Please design the blade guard for the two right-hand rotors of a small caged drone; 5,000 a year. The origin lies midway between the motors, x outward, y aft, z up.

- The motors stand at y ±28 on a metal plate whose top is z −4. Bases are 16 mm across and 3.2 high. Bells are 17.4 across and start at z 0.4.
- Propellers are 50.6 mm across, turn at z 11 and reach 60,000 rpm. Nothing may touch them.
- 2.2 mm screws pass the plate at (11.9, ±30.6).
- The central tower's brace lands at (−17, 0), z 15.8, with a 2.2 mm screw from above.
- A post, 7.6 mm across, meets the underside at (−6.2, −45), z −4, with an M2 screw from above. It helps to carry a lamp housing of under 10 g, or 4 N in a knock of 40 g.
- A round lamp faces ahead at (17.8, −57), z 4.7: lens 8.2 mm, board 7.6 mm, and a 4 × 2.8 mm plug on its lead.

The rotors stand 56 mm apart, so two rings about 56 mm across all but touch, and I join them into one piece. It is moulded in PA6, which bends in a knock instead of cracking. Each ring is 53 mm inside at its foot and opens upward by 0.6° of draft, which leaves about 1.3 mm at the blade tips.

The band is low ahead and behind, and sweeps up to z 22.3 between the rotors, where a boss takes the brace's screw. So it stands level with the blades only beside each motor, over about 65° of their turn. Ahead and behind it lies below them, and between the rotors above them: there only the cage stands in a finger's way. The battery's plug lies inside the cage too, at the rear, some 50 mm from the nearest blade. So it is plugged in and pulled only with the pilot's motor switch off and the rotors still, and for anything else hands must stay out of the cage while the battery is plugged in. A ring of 16.3 mm bore centres each band on its motor's base. It is 2.4 mm high and ends 2 mm below the turning bell.

Two spokes a motor, 3.4 mm wide and 1.5 thick, carry the band, each stiffened by a 1.2 mm rib. One front spoke has the post's boss on it. The lamp sits in a stepped bore: the lens in its mouth, the board on a ledge, and behind them a 5.6 mm hole that passes the plug.

The model, in FreeCAD:

```python
"""Right duct."""

import FreeCAD as App
import Part
from FreeCAD import Vector
from math import cos, radians, sin, tan

DRAFT, LONG_DRAFT = 1, 0.6
PILOT_D, CLEAR_D, BOSS_D, WELL_D = 1.8, 2.4, 4.5, 4.7    # for 2.2 mm thread-forming screws
M2_CLEAR = 2.2
UP, DOWN, FORE, AFT = Vector(0, 0, 1), Vector(0, 0, -1), Vector(0, -1, 0), Vector(0, 1, 0)
SIDES = (1, -1)
SIDE_SOCKET = (85, 45)
SOCKET_L = 7.2
PLATE_TOP = -4
KNEE_GAP = 3.4
ROTOR_X, ROTOR_Y = 56, 28
BASE_D = 16
FOOT_SCREW_R = 12.2
DUCT_IN, DUCT_OUT, DUCT_DRAFT = 26.5, 28.2, 0.6
DUCT_TOP = [(51, 0), (44, 5), (36, 10), (28, 13.6), (14, 18.6), (0, 22.3)]
DUCT_UNDER = [(43, PLATE_TOP), (35, 0), (28, 5.5), (18, 11.6), (8, 14.3)]
SEAT_BORE, SEAT_D, SEAT_H = BASE_D + 0.3, 19.4, 2.4     # the ring that centres each band on its motor
SPOKES, SPOKE_W, SPOKE_T, RIB_T, RIB_TOP = (-20, 50), 3.4, 1.5, 1.2, -0.8    # degrees from straight ahead, outward positive
POST_R = 18.1
POST_D = 6.4
POST_BOSS_TOP = -1.5
BRACE_X, BRACE_Z, DUCT_PILOT_L = 39, 15.8, 7
LAMP_X, LAMP_Y, LAMP_Z, LAMP_D = 73.8, -57, 4.7, 11.8
POCKET_D = 8
POCKET_L = 5.6
LEDGE_D = 6.4
LENS_D = 8.2
LENS_T = 1.2
LENS_LEG = 1.9
SPOT_T = 0.8
PLUG_HOLE_D = 5.6


def slope(angle):
    return tan(radians(angle))


def polar(radius, angle):
    """A place at that angle from straight ahead, toward +X."""
    return Vector(radius * sin(radians(angle)), -radius * cos(radians(angle)), 0)


def block(x, y, z, draft=0):
    """A box between pairs of limits, narrowing from the first height to the second."""
    rows = []
    for height, by in ((z[0], 0), (z[1], abs(z[1] - z[0]) * slope(draft))):
        x0, x1, y0, y1 = x[0] + by, x[1] - by, y[0] + by, y[1] - by
        rows.append(Part.makePolygon([Vector(x0, y0, height), Vector(x1, y0, height), Vector(x1, y1, height),
                                      Vector(x0, y1, height), Vector(x0, y0, height)]))
    return Part.makeLoft(rows, True, True)


def peg(at, way, length, d, draft=DRAFT):
    """A boss, peg or hole: d across where it starts, narrowing by its draft."""
    if draft:
        return Part.makeCone(d / 2, d / 2 - length * slope(draft), length, at, way)
    return Part.makeCylinder(d / 2, length, at, way)


def turned(profile, at, rotation=App.Rotation()):
    """A solid of revolution from (radius, height) points."""
    outline = Part.makePolygon([Vector(r, 0, z) for r, z in profile + profile[:1]])
    solid = Part.Face(outline).revolve(Vector(0, 0, 0), UP, 360)
    solid.Placement = App.Placement(at, rotation)
    return solid


def pilot(at, way, depth):
    """Pilot hole with its lead-in."""
    return turned([(0, -0.1), (CLEAR_D / 2, -0.1), (PILOT_D / 2, 0.4), (PILOT_D / 2 - depth * slope(LONG_DRAFT), depth), (0, depth)], at, App.Rotation(UP, way))


def knee(socket):
    """A point on the plate, outward of a motor, toward which that motor's screw lies."""
    return Vector(socket[0], socket[1] - SOCKET_L - KNEE_GAP, 0)


def foot_screw(a=1, b=1):
    """Place of the screw that passes the plate, from its motor; a and b take it to the other corners."""
    way = (knee(SIDE_SOCKET) - Vector(ROTOR_X, ROTOR_Y, 0)).normalize()
    return Vector(a * way.x, b * way.y, 0) * FOOT_SCREW_R


def under_curve(curve, flat, reach=40):
    """All that lies under an edge of the duct's band: level beyond its first point, and over the flat in the middle."""
    (far, low), (near, high) = curve[0], curve[-1]
    right, left = Part.BSplineCurve(), Part.BSplineCurve()
    for side, spline in zip(SIDES, (right, left)):
        spline.interpolate(Points=[Vector(-reach, side * y, z) for y, z in curve],
                           InitialTangent=Vector(0, -side, 0.35), FinalTangent=Vector(0, -side, 0.02))
    edges = [right.toShape()]
    if flat:
        edges.append(Part.LineSegment(Vector(-reach, near, high), Vector(-reach, -near, high)).toShape())
    edges.append(left.toShape())
    rest = [(-far, low), (-90, low), (-90, -30), (90, -30), (90, low), (far, low)]
    for (y0, z0), (y1, z1) in zip(rest, rest[1:]):
        edges.append(Part.LineSegment(Vector(-reach, y0, z0), Vector(-reach, y1, z1)).toShape())
    return Part.Face(Part.Wire(edges)).extrude(Vector(2 * reach, 0, 0))


def duct_cones(radius, draft):
    return [peg(Vector(0, side * ROTOR_Y, PLATE_TOP), UP, 30, 2 * radius, draft).rotated(Vector(0, side * ROTOR_Y, 0), UP, 90 * side) for side in SIDES]


def lamp_pocket(at, way):
    """Seat of a lens, with the ledge that its board lies on."""
    ledge = LENS_T + LENS_LEG + SPOT_T
    return turned([(0, -0.1), (POCKET_D / 2 + 0.5, -0.1), (LENS_D / 2 + 0.1, 0.2), (LENS_D / 2 + 0.1, LENS_T), (POCKET_D / 2, LENS_T), (POCKET_D / 2 - 0.03, ledge), (LEDGE_D / 2, ledge),
                   (LEDGE_D / 2 - 0.05, POCKET_L), (0, POCKET_L)], at, App.Rotation(UP, way))


def post_place():
    """From the front right motor."""
    return polar(POST_R, SPOKES[0])


def seat(side):
    """Ring of a motor and the lug of its screw, still solid."""
    motor, screw = Vector(0, side * ROTOR_Y, PLATE_TOP), foot_screw(1, side)
    half = (BOSS_D + 0.5) / 2
    along = screw * (half / FOOT_SCREW_R)
    across = UP.cross(along)
    start, end = motor + screw * 0.5, motor + screw
    outline = Part.Wire([
        Part.LineSegment(start - across, end - across).toShape(),
        Part.Arc(end - across, end + along, end + across).toShape(),
        Part.LineSegment(end + across, start + across).toShape(),
        Part.LineSegment(start + across, start - across).toShape(),
    ])
    return [Part.makeCylinder(SEAT_D / 2, SEAT_H, motor), Part.Face(outline).extrude(UP * SEAT_H)]


def make_right_duct():
    """Two guard bands, low ahead and behind and high between the rotors. The origin lies between the motors."""
    lamp, lug = Vector(LAMP_X - ROTOR_X, LAMP_Y, LAMP_Z), BRACE_X - ROTOR_X
    front, back = duct_cones(DUCT_OUT, DUCT_DRAFT)
    duct = front.fuse(back).fuse(block((-6, 6), (-4, 4), (10, 26), 3 * DRAFT))
    duct = duct.common(under_curve(DUCT_TOP, False))

    brace = [(lug - 2.8, -3), (lug + 2, -7), (-5, -3), (-5, 3), (lug + 2, 7), (lug - 2.8, 3), (lug - 2.8, -3)]
    duct = duct.fuse(Part.Face(Part.makePolygon([Vector(x, y, 13) for x, y in brace])).extrude(UP * (BRACE_Z - 13)))
    duct = duct.cut(under_curve(DUCT_UNDER, True))

    duct = duct.fuse(turned([(0, 0), (LAMP_D / 2 - 0.7, 0), (LAMP_D / 2 - 0.15, 0.6), (LAMP_D / 2 + 0.1, 17), (0, 17)],
                            lamp, App.Rotation(UP, Vector(1, 0, 0), AFT, "ZXY")))
    duct = duct.cut(duct_cones(DUCT_IN, -DUCT_DRAFT))
    duct = duct.cut([lamp_pocket(lamp, AFT), peg(lamp + AFT * 4, AFT, 13.5, PLUG_HOLE_D, LONG_DRAFT)])
    duct = duct.fuse(peg(Vector(lug, 0, DUCT_UNDER[-1][1]), DOWN, 4.6, BOSS_D))

    spoke = Part.makeBox(SPOKE_W, DUCT_IN + 0.6, SPOKE_T, Vector(-SPOKE_W / 2, -DUCT_IN - 0.6, PLATE_TOP))
    rib = block((-RIB_T / 2, RIB_T / 2), (-DUCT_IN - 0.6, 0.6 - SEAT_D / 2), (PLATE_TOP + SPOKE_T, RIB_TOP), DRAFT)
    spokes, ribs = [], []
    for side in SIDES:
        for angle in SPOKES:
            turn = angle if side < 0 else 180 - angle
            spokes.append(spoke.rotated(Vector(0, 0, 0), UP, turn).translated(AFT * (side * ROTOR_Y)))
            ribs.append(rib.rotated(Vector(0, 0, 0), UP, turn).translated(AFT * (side * ROTOR_Y)))
    duct = duct.fuse(spokes).removeSplitter()
    duct = duct.fuse(seat(1) + seat(-1)).removeSplitter()
    duct = duct.fuse(ribs)

    post = post_place() + FORE * ROTOR_Y
    duct = duct.fuse(peg(post + UP * PLATE_TOP, UP, POST_BOSS_TOP - PLATE_TOP, POST_D)).removeSplitter()
    duct = duct.cut([peg(post + UP * POST_BOSS_TOP, UP, 2, WELL_D, -DRAFT), peg(post + UP * PLATE_TOP, UP, 3, M2_CLEAR, 0),
                     pilot(Vector(lug, 0, BRACE_Z), DOWN, DUCT_PILOT_L)])
    for side in SIDES:
        motor = Vector(0, side * ROTOR_Y, PLATE_TOP)
        duct = duct.cut([turned([(0, 0), (SEAT_BORE / 2, 0), (SEAT_BORE / 2 + 0.03, SEAT_H - 0.5), (SEAT_BORE / 2 + 0.4, SEAT_H), (0, SEAT_H)], motor),
                         peg(motor + foot_screw(1, side), UP, SEAT_H, CLEAR_D, 0)])
    return duct.removeSplitter()


result = make_right_duct()
Part.show(result)
```
